Half a turn of this piece lifts a loaded shelf by 60 mm: it sits on a reducer's output flange, 80 mm across, with a 25 mm spigot and seven M8 threads at 45-degree steps on a 63 mm circle, the eighth place being plain. In the direction of that plain place, 30 mm from the axis, it holds a 20 mm pin by a press fit. A connecting rod on the pin pulls with up to 5.8 kN, its middle 10.3 mm off the outer face and its near side only 4.3 mm off, the reducer can reach 520 N m at its peak, and 1,500 are needed a year.

The rod's pull overhangs, so the pin's seat decides the thickness. In 20 mm plate the edge pressure is about 103 MPa: 15 from the pull and 88 from its tilting. In 12 mm plate it would be about 220. I choose C45, laser-cut, with both seats bored and the screw holes drilled in one set-up so that the throw is true.

The outline is a hub of 42 mm radius joined by tangents to an eye of 20 mm radius round the pin. That leaves 10 mm of metal outside the pin and 7.5 mm between it and the spigot's bore.

Seven M8 screws clamp it. At about 17 kN each and a friction of 0.15 they hold 560 N m, above the reducer's peak. Their heads sit in recesses 9 mm deep, as the rod sweeps past 4.3 mm from the face and would strike them.

The part in build123d (millimetres):

```python
"""Crank. It is screwed to the reducer's output flange; its outer face is z = 0."""

import math
from build123d import *

DOWN = (0, 0, -1)


def polar(radius, angle):
    return radius * math.cos(math.radians(angle)), radius * math.sin(math.radians(angle))


def bolt_circle(diameter, count, start=0, centre=(0, 0)):
    return [(centre[0] + x, centre[1] + y) for x, y in (polar(diameter / 2, start + 360 * k / count) for k in range(count))]


CLEAR = {3: 3.4, 4: 4.5, 5: 5.5, 6: 6.6, 8: 9, 10: 11}
STROKE = 60
THROW = STROKE / 2
EYE_R = 20
PIN_D = 20
CRANK_T = 20
CRANK_HUB = 42
CRANK_BORE = 25
CRANK_RECESS = (14, 9)
CRANK_SCREWS = bolt_circle(63, 8, 180)[1:]  # the pin stands in the place of the eighth


def rod(diameter, z0, z1, points=((0, 0),), plane=Plane.XY, mode=Mode.ADD, taper=0):
    """Round bosses from z0 to z1, on the part being built."""
    with BuildSketch(plane.offset(z0)) as section:
        with Locations(*points):
            Circle(diameter / 2)
    extrude(section.sketch, amount=z1 - z0, taper=taper, mode=mode)


def drill(diameter, z0, z1, points=((0, 0),), plane=Plane.XY):
    rod(diameter, z0, z1, points, plane, Mode.SUBTRACT)


def lever_outline(hub, eye, ends):
    """A hub at the origin and an eye at each end, joined by their tangents."""
    with BuildSketch() as outline:
        Circle(hub)
        for x, y in ends:
            way, spread = math.degrees(math.atan2(y, x)), math.degrees(math.acos((hub - eye) / math.hypot(x, y)))
            (ax, ay), (bx, by) = polar(eye, way - spread), polar(eye, way + spread)
            Polygon(polar(hub, way - spread), (x + ax, y + ay), (x + bx, y + by), polar(hub, way + spread), align=None)
            with Locations((x, y)):
                Circle(eye)
    return outline.sketch


with BuildPart() as crank:
    extrude(lever_outline(CRANK_HUB, EYE_R, [(-THROW, 0)]), amount=CRANK_T, dir=DOWN)
    drill(CRANK_BORE, -CRANK_T, 0)
    drill(CLEAR[8], -CRANK_T, 0, CRANK_SCREWS)
    drill(CRANK_RECESS[0], -CRANK_RECESS[1], 0, CRANK_SCREWS)
    drill(PIN_D, -CRANK_T, 0, [(-THROW, 0)])

result = crank.part
```
